The arm carries one finger of a fruit gripper out from its sliding jaw. Count outward from the jaw's shoulder, across from the lever's plane, and up from the arm's underside. The jaw's tongue is 5.42 mm wide, 17 long and 5.86 high, with its underside at 5 and M3 threads at 5.5 and 13.5 out. A fixed 4 mm pin runs parallel to it, 6.7 to one side and 4 up. The arm must slide on this pin, which reaches up to 23.7 mm past the shoulder. On the same side, 13.5 across, a bracket hangs from three M3 screws at 4.85, 12.85 and 20.85 out. When shut, a flat body face 20 mm wide comes within 0.3 mm of the shoulder. The finger brings 1.5 N·m of tilt. With three per gripper, that makes 3,000 a year.

It joins three things that lie side by side: tongue, guide pin and bracket screws. A block of 30 × 22 × 11.5 mm holds them all. 6061-T6 keeps the moving mass low; it is milled from flat bar in three set-ups and anodised.

- A pocket 5.5 mm wide takes the tongue from above. Its floor is 5 mm thick, with counterbores 3.2 deep for the M3 heads, so these don't stand in the bracket's way.
- A 5.5 mm seat, 8 deep, takes a pressed-in polymer bush for the pin. Behind it a 4.5 mm bore goes 24.4 mm in, which clears the pin's end by 0.7 mm. A 1.5 mm vent lets the air out, so the arm doesn't pump.
- The end is cut back level with the shoulder where it faces the body. Only the far corner reaches 4 mm further in, past the body's flat.

CAD program (CadQuery, mm):

```python
"""Arm. The origin is on the underside, level with the inner end, in the lever's plane."""

import cadquery as cq

PITCH = {2: 0.4, 2.5: 0.45, 3: 0.5, 4: 0.7, 5: 0.8}
CLEAR = {2.5: 2.7, 3: 3.4, 4: 4.5, 5: 5.5, 6: 6.6}
EDGE = 0.2
COUNTERBORE_D = 5.8  # for M3 socket heads
ARM_L, ARM_W, ARM_H, ARM_SIDE = 30, 22, 11.5, 4.5
ARM_NOTCH, ARM_NOTCH_Y = 4, -11.5  # cut back where it faces the body, so that the seam with the jaw lies 4 mm further out
ROUND_R = 3
CHANNEL_FLOOR = 4
TONGUE_W = 5.5
TONGUE_L = 17
TONGUE_SEAT = 5
ARM_SCREWS, ARM_SCREW_SINK, POCKET_SLACK = (5.5, 13.5), 3.2, 0.3  # from the jaw's shoulder
GUIDE_Y = -6.7
GUIDE_Z = 8
GUIDE_ROOM_D = 4.5
GUIDE_ROOM_END = 28.4
VENT_D = 1.5
BUSH_D = 5.5
BUSH_L = 8
FOOT_THREAD = 6
BRACKET_L = 25.7
BRACKET_SET = 4  # from the arm's inner end
FOOT_HOLE_PITCH = 8
FOOT_HOLE_EDGE = 4
FOOT_HOLES = [(BRACKET_L / 2 + k * FOOT_HOLE_PITCH, FOOT_HOLE_EDGE) for k in (-1, 0, 1)]
BRACKET_AT = (BRACKET_SET, ARM_SIDE - ARM_W)  # the foot's corner under the arm


def core_depth(size, thread):
    return thread + 2.5 * PITCH[size]


def from_below(points, d, depth):
    return cq.Workplane("XY").pushPoints(points).circle(d / 2).extrude(depth)


ARM_FOOT_HOLES = [(BRACKET_AT[0] + x, BRACKET_AT[1] + y) for x, y in FOOT_HOLES]
ARM_SCREW_HOLES = [(ARM_NOTCH + x, 0) for x in ARM_SCREWS]
BUSH_SEAT = (ARM_NOTCH, GUIDE_Y, GUIDE_Z - CHANNEL_FLOOR)
VENT = (GUIDE_ROOM_END - VENT_D, GUIDE_Y)

far = ARM_SIDE - ARM_W
arm = (
    cq.Workplane("XY")
    .polyline([(0, far), (ARM_L, far), (ARM_L, ARM_SIDE), (ARM_NOTCH, ARM_SIDE), (ARM_NOTCH, ARM_NOTCH_Y), (0, ARM_NOTCH_Y - ARM_NOTCH)])
    .close()
    .extrude(ARM_H)
    .edges(cq.selectors.NearestToPointSelector((ARM_NOTCH, ARM_NOTCH_Y, ARM_H / 2)))
    .fillet(2 * ROUND_R)
    .faces(">Y")
    .edges("|X")
    .fillet(ROUND_R)
)

# pocket for the jaw's tongue
pocket = (
    cq.Workplane("XY", origin=(0, 0, TONGUE_SEAT))
    .center(ARM_NOTCH + POCKET_SLACK + TONGUE_L / 2 - TONGUE_W / 2, 0)
    .slot2D(TONGUE_L + TONGUE_W, TONGUE_W)
    .extrude(ARM_H)
)

bush_r, core_r, room_r = BUSH_D / 2, BUSH_D / 2 - 0.1, GUIDE_ROOM_D / 2
room_l = GUIDE_ROOM_END - ARM_NOTCH
guide = (
    cq.Workplane("XY", origin=BUSH_SEAT)
    .polyline([
        (0, 0),
        (0, bush_r + EDGE),
        (EDGE, bush_r),
        (BUSH_L, bush_r),
        (BUSH_L, core_r),
        (BUSH_L + 0.6, core_r),
        (BUSH_L + 0.6, room_r),
        (room_l, room_r),
        (room_l, 0),
    ])
    .close()
    .revolve(360, (0, 0), (1, 0))
)

vent = (
    cq.Workplane("XY", origin=(*VENT, ARM_H))
    .circle(VENT_D / 2)
    .extrude(-(ARM_H + CHANNEL_FLOOR - GUIDE_Z))
)

result = (
    arm.cut(pocket)
    .cut(guide)
    .cut(vent)
    .cut(from_below(ARM_SCREW_HOLES, CLEAR[3], ARM_H))
    .cut(from_below(ARM_SCREW_HOLES, COUNTERBORE_D, ARM_SCREW_SINK))
    .cut(from_below(ARM_FOOT_HOLES, 3 - PITCH[3], core_depth(3, FOOT_THREAD)))
    .cut(from_below(ARM_FOOT_HOLES, 3, FOOT_THREAD))
)
```
